- Cools one triac on the circuit board of a heater control. The triac gives off 3 W, and its tab may run 45 K above the air around it.
- Datum: the point midway between two M3 screws that are 34 mm apart across the board. They pass through this part and the board into spacers. Heads are 5.6 mm across.
- Triac: TO-220, 10.4 mm wide, insulated tab, M3 screw 2 mm below the datum. It lies on this part, its legs pointing up the board.
- The board stands 24° from upright and air rises along it.
- 1,500 a year.

Still air takes about 9 W/m²K from a small finned part. At 3 W and 45 K that needs 3 / (9 × 45) = 0.0074 m², or 74 cm². I give it 95 cm², for a rise of about 35 K.

A length of finned 6063 extrusion does this: saw 22 mm off, drill three 3.4 mm holes, anodise it black. The base is 43.4 mm wide and 2.5 mm thick. Six fins, each 1.4 mm thick, bring the height to 32 mm. They run up the board, with the rising air.

The fins are spaced round what must sit between them. The middle gap is 12.6 mm, for the triac. The outer gaps are 6.6 mm, for the heads of the two board screws. Those same screws hold the sink to the board, so its weight never hangs on the triac's legs.

The model, in FreeCAD:

```python
"""Heat sink."""

import FreeCAD as App
import Part
from FreeCAD import Vector

CLEAR_3 = 3.4
SINK_L, SINK_H, SINK_T, SINK_Y, FIN_T, FIN_XS = 22, 32, 2.5, -26, 1.4, (7, 13, 21)  # 95 cm2, 12 K/W for the triac's 3 W
SINK_HOLES = [(side * 17, SINK_Y) for side in (-1, 1)]
TRIAC_Y = -28

width = 2 * FIN_XS[-1] + FIN_T
base = Part.makeBox(width, SINK_L, SINK_T, Vector(-width / 2, -SINK_L / 2, 0))
fins = [
    Part.makeBox(FIN_T, SINK_L, SINK_H, Vector(side * x - FIN_T / 2, -SINK_L / 2, 0))
    for x in FIN_XS
    for side in (-1, 1)
]
sink = base.multiFuse(fins).removeSplitter()

for x, y in [(0, TRIAC_Y)] + SINK_HOLES:
    sink = sink.cut(Part.makeCylinder(CLEAR_3 / 2, SINK_T + 2, Vector(x, y - SINK_Y, -1)))

result = sink
Part.show(result)
```
